Payloads hang from this rail under a drone's belly and are changed by hand. Datum: plate centre, x aft, y right, underside at z 0.

- Belly above: flat pad 53 x 36 at z 1.5, pilot holes for 2.2 mm tapping screws at (±22, ±12), and a contact block, 4.9 x 13.9, that comes down to z 0 at x -18.8.
- Payload: goes up 8 mm aft of home, then slides forward. Positions at home:
  - four lips that ride on top, 6 long, reaching in to |y| 20.65: x 1 and -14 on the right, -1 and 14 on the left
  - a tooth on each side reaching in to |y| 21.2: right x 19.5 to 23.5, which must stop the slide; left x -23.5 to -19.5, which springs in and locks it
  - two pegs, 2.5 wide, at y 17, x ±21.6 to ±22.65, that must be guided.

Rated load 25 N down. Nothing may hang below z 0 in the payload's way. Outdoor use, 2,000 a year.

All the guiding happens in one plane, so a flat blank can do it. I laser-cut it from 1.5 mm 5052-H32, tumble the edges that lips and fingers touch, and anodise it against wear and weather.

The plate is 55 x 44, so the lips overlap its edges by 1.35. Four notches, 8 mm aft of the lips' home positions, let them up. After the slide each lip rests on solid edge: 25 / 4 = 6 N each. Bending at the screw line is about 12.5 x 9.3 / 17 = 7 MPa.

The right edge steps in at x 19.35 and stops that tooth. The left one steps at x -19.35, where the sprung tooth drops in and blocks the way back. Both leave 0.15 of play.

Two slots at y 17 guide the pegs with 0.1 a side. Being off centre, they refuse a payload turned round. The contact block has its own window. Countersinks keep the screw heads out of the payload's path.

The part in FreeCAD (millimetres):

```python
"""Mount plate. The payload's rail. Its right edge ends in a step that stops one tooth, its left edge in one that the other tooth drops behind."""

import FreeCAD as App
import Part
from FreeCAD import Vector

BOTH = (1, -1)
CLEAR = 2.4
PLATE_T = 1.5
MOUNT_PLATE = (55, 44)
MOUNT_SCREWS = [(sx * 22, sy * 12) for sx in BOTH for sy in BOTH]
MOUNT_SINK, PAYLOAD_X, PAYLOAD_PORT = 4.4, -18.8, (5, 14)  # the contacts meet as the payload slides home
PEG_Y, PEG_W, PEG_PLAY = 17, 2.5, 0.1  # off centre, so that the payload goes on one way only, and guided at both ends
MOUNT_SLIDE, MOUNT_PLAY = 8, 0.15  # the payload goes up through the plate's notches, then forward
LIP_X, LIP_LENGTH, LIP_REACH, TOOTH_X, TOOTH_LENGTH, TOOTH_REACH = (-1, 14), 6, 1.5, -19.5, 4, 0.95
BLOCK = (45.5, 44)


def rounded(x0, x1, y0, y1, r):
    """A block as thick as the plate, with its upright edges rounded by r."""
    box = Part.makeBox(x1 - x0, y1 - y0, PLATE_T, Vector(x0, y0, 0))
    if r:
        box = box.makeFillet(r, [e for e in box.Edges if e.BoundBox.ZLength > PLATE_T / 2])
    return box


PEG_X = (BLOCK[0] / 2 - 1.15, BLOCK[0] / 2 - 0.1)

edge, step, guide = MOUNT_PLATE[1] / 2, TOOTH_X + MOUNT_PLAY, PEG_W / 2 + PEG_PLAY
entries = [(MOUNT_SLIDE - s * x, s) for x in LIP_X for s in BOTH]
notches = [(x - LIP_LENGTH / 2 - 0.4, x + LIP_LENGTH / 2 + 0.4 if x < -step else 30, s, LIP_REACH) for x, s in entries]
notches += [(-step, 30, 1, TOOTH_REACH), (-30, step, -1, TOOTH_REACH), (TOOTH_X + MOUNT_SLIDE - TOOTH_LENGTH - 0.4, TOOTH_X + MOUNT_SLIDE + 0.4, -1, TOOTH_REACH)]

plate = rounded(-MOUNT_PLATE[0] / 2, MOUNT_PLATE[0] / 2, -edge, edge, 4)
port_x, port_y = PAYLOAD_PORT[0] / 2, PAYLOAD_PORT[1] / 2
cuts = [rounded(PAYLOAD_X - port_x, PAYLOAD_X + port_x, -port_y, port_y, 1)]
cuts += [rounded(x0, x1, PEG_Y - guide, PEG_Y + guide, 0) for x0, x1 in ((-PEG_X[1] - 0.4, MOUNT_SLIDE - PEG_X[0] + 0.4), (PEG_X[0] - 0.4, 30))]
cuts += [rounded(x0, x1, *sorted((s * (edge - depth - 0.1), s * 30)), 0) for x0, x1, s, depth in notches]
for cutter in cuts:
    plate = plate.cut(cutter)
for x, y in MOUNT_SCREWS:  # ISO 7050 ST2.2
    plate = plate.cut(Part.makeCylinder(CLEAR / 2, PLATE_T, Vector(x, y, 0)))
    plate = plate.cut(Part.makeCone(MOUNT_SINK / 2, CLEAR / 2, (MOUNT_SINK - CLEAR) / 2, Vector(x, y, 0)))

result = plate.removeSplitter()
Part.show(result)
```
